A robot's tilting head hangs between two pivots. This is the driven one: it connects the head to its gear and turns in the housing's bearing, through ±122°.

Counting outward from the floor of the head's register: the register is a 30 mm bore, 4 mm deep, with a 28 x 1 mm O-ring lying on its floor. A lip seal for a 30 mm shaft covers 6.5 to 10.5 mm. A taper roller bearing with a 30 mm bore sits from 11 to 23 mm and must stay tight. The gear has a 30 mm register from 23 to 25 mm.

Six M5 screws and a 5 mm dowel run from the gear right through into the head, evenly spaced on a 21 mm circle. They pass 58 N m at peak, and the teeth add a side force of 1.5 kN. There is oil at the gear, and none may escape past the lip seal by way of the screw holes. We build 1,500 a year.

Everything here is round and on one axis, so the pivot is a solid plug, 25 mm long, turned from 42CrMo4 and ground on its seats. The track under the lip seal is induction hardened, since a lip wears a groove in soft steel.

Both registers and the seal's track are 29.98 mm. The bearing's seat is 30.025 mm, which keeps the inner ring from creeping as the load reverses.

Six 5.5 mm holes and one for the dowel go straight through, so the screws clamp gear, pivot and head as one stack. Those holes also bypass the lip seal, which is why the O-ring is there. At the inner end the pivot steps down to 28.4 mm and squeezes the 1 mm cord to 0.8 mm. A 20° cone, 0.6 mm long with rounded edges, enters the ring first, because a square edge would cut it. The step leaves 0.95 mm of wall beside the screw holes, and a little less at the cone; that is the thinnest place.

CAD program (CadQuery, mm):

```python
"""Gear pivot. Z runs outward from the head's middle plane, so the floor of the head's register is at z = 34."""

import math
import cadquery as cq

EDGE = 0.5  # lead-in on turned edges and bores
SLIP = 0.02
CONE_FIT = 0.025
SCREWS = {2: (0.4, 3.8, 1.5, 2.4), 2.5: (0.45, 4.5, 2, 2.9), 3: (0.5, 5.5, 2.5, 3.4), 4: (0.7, 7, 3, 4.5), 5: (0.8, 8.5, 4, 5.5), 6: (1, 10, 5, 6.6), 8: (1.25, 13, 6, 9)}


def polar(radius, angle):
    return radius * math.cos(math.radians(angle)), radius * math.sin(math.radians(angle))


def circle_of(d, count, first=0):
    return [polar(d / 2, first + 360 * k / count) for k in range(count)]


PIVOT_BEARING = (30, 47, 12, 9)
CUP_SEAT = 45
CONE_BACK = CUP_SEAT + PIVOT_BEARING[2]
STUB_FLOOR = 34
PIVOT_REBATE = (28.4, STUB_FLOOR + 1.4)
RING_LEAD = (20, 0.6, 0.2)  # each pivot enters its O-ring by a cone with rounded edges: angle, length, radius
STUB_END = 59
RIM_DOWEL_AT, *RIM_SCREWS = circle_of(21, 7, 90)
RIM_DOWEL = (5, 35)

angle, length, edge = RING_LEAD
rebate_r, rebate_end = PIVOT_REBATE[0] / 2, PIVOT_REBATE[1]
slip_r = (30 - SLIP) / 2
cone_r = (30 + CONE_FIT) / 2

stub = (
    cq.Workplane("XZ")
    .polyline([
        (0, STUB_FLOOR),
        (rebate_r - length * math.tan(math.radians(angle)), STUB_FLOOR),
        (rebate_r, STUB_FLOOR + length),
        (rebate_r, rebate_end),
        (slip_r - 0.3, rebate_end),
        (slip_r, rebate_end + 0.3),
        (slip_r, CUP_SEAT),
        (cone_r, CUP_SEAT),
        (cone_r, CONE_BACK),
        (slip_r, CONE_BACK),
        (slip_r, STUB_END - EDGE),
        (slip_r - EDGE, STUB_END),
        (0, STUB_END),
    ])
    .close()
    .revolve(360, (0, 0, 0), (0, 1, 0))
)

# rounded edges of the O-ring lead-in
stub = stub.edges("%CIRCLE").filter(lambda e: e.Center().z < STUB_FLOOR + 1).fillet(edge)

result = (
    stub.copyWorkplane(cq.Workplane("XY", origin=(0, 0, STUB_END)))
    .pushPoints(RIM_SCREWS)
    .hole(SCREWS[5][3])
    .copyWorkplane(cq.Workplane("XY", origin=(0, 0, STUB_END)))
    .pushPoints([RIM_DOWEL_AT])
    .hole(RIM_DOWEL[0])
)
```
